- Four of these support the release units that hold a folded solar wing during launch.
- Datum: the release unit's vertical axis, and the satellite's deck as height 0.
- The release unit has a 46 mm square flange, 6 mm thick, which must sit at height 60. Four M6 × 20 screws hold it on a 32 mm square. Its 7.5 mm holes let it be set 0.75 mm each way.
- An end rail, 100 mm high, stands 70 mm outboard of the axis. A cross-member's face is 25 mm to one side of the axis at two of the four places.
- The cord's 8 kN closes inside the release unit and doesn't load the support.
- The wing weighs 50 kg. At 6 g each support takes 735 N in any direction, acting at height 168.
- Covers lie at height 100.
- Yearly need: 5,760.

A side load of 735 N at height 168 gives 123 N m at the deck. A plain pillar would put all of that into its foot, so I use the end rail as a second support.

The shape is a boot. A sole lies on the deck, a 4 mm back stands against the rail up to height 98, and a sloping strut joins the back to the top. Sole and back are both welded. The whole outline, hollow included, is one extruded section of 6061-T6, so each post is a sawn slice with four holes. Milling it from solid would waste most of the block.

The slice is 50 mm long: the flange needs 47.5 with its setting, and the cross-member allows 25 on its side. The top is 16 mm thick, because an M6 × 20 screw through the 6 mm flange needs 14 mm of thread. Sole and front wall are 4 mm.

The strut's upper face starts 25 mm from the axis, so that the flange can be set fully outboard. From 24 mm, the fillet at the strut's foot would begin 23.17 mm from the axis; the flange reaches 23, which would leave 0.17 mm of the 0.75. From 25 mm the fillet begins at 24.16, and the flange, which reaches 23.75 at full setting, clears it by 0.4 mm.

CAD program (FreeCAD, mm):

```python
"""Hold-down post."""

import math

import FreeCAD as App
import Part
from FreeCAD import Vector


def corners(length, width, x=0, y=0):
    return [(x + i * length / 2, y + j * width / 2) for i in (-1, 1) for j in (-1, 1)]


HALF_LENGTH = 1475
RAIL_W, RAIL_H = 25, 100
HOLD_X = 1380
HOLD_POST_H = 60
HOLD_POST_L = 50
HOLD_POST_TOP = (48, 16)
HOLD_POST_WALL = 4
RELEASE_BOLTS = corners(32, 32)


def outline(points, x):
    """A face across X, at x, through corners (y, z, radius)."""
    arcs = []
    for i, (y, z, radius) in enumerate(points):
        corner = Vector(x, y, z)
        before = (Vector(x, *points[i - 1][:2]) - corner).normalize()
        after = (Vector(x, *points[(i + 1) % len(points)][:2]) - corner).normalize()
        half = before.getAngle(after) / 2
        setback = radius / math.tan(half)
        middle = (before + after).normalize() * (radius / math.sin(half) - radius)
        arcs.append((corner + before * setback, corner + middle, corner + after * setback))
    edges = []
    for i, arc in enumerate(arcs):
        edges.append(Part.LineSegment(arcs[i - 1][2], arc[0]).toShape())
        edges.append(Part.Arc(*arc).toShape())
    return Part.Face(Part.Wire(edges))


def holes(z, spots, diameter, depth):
    """The drillings from the level z downward."""
    return [Part.makeCylinder(diameter / 2, depth, Vector(x, y, z - depth)) for x, y in spots]


def hold_down_section():
    """A boot: its sole is welded to the deck, and its back to the end rail."""
    (width, top), wall, back, high = HOLD_POST_TOP, HOLD_POST_WALL, HALF_LENGTH - RAIL_W - HOLD_X, RAIL_H - 2
    outside = [(-width / 2, 0, 1), (back, 0, 1), (back, high, 1), (back - 2 * wall, high, 1), (width / 2 + 1, HOLD_POST_H, 2), (-width / 2, HOLD_POST_H, 1)]  # the strut starts 1 further out: its fillet clears the flange at full setting
    return outside, [(wall - width / 2, wall, 2), (back - wall, wall, 2), (back - wall, high - 3 * wall, 2), (width / 2, HOLD_POST_H - top, 2), (wall - width / 2, HOLD_POST_H - top, 2)]


outside, void = hold_down_section()
length = Vector(HOLD_POST_L, 0, 0)
post = outline(outside, -HOLD_POST_L / 2).extrude(length)
post = post.cut(outline(void, -HOLD_POST_L / 2).extrude(length))
post = post.cut(holes(HOLD_POST_H, RELEASE_BOLTS, 6, HOLD_POST_TOP[1] + 2))

result = post
Part.show(result)
```
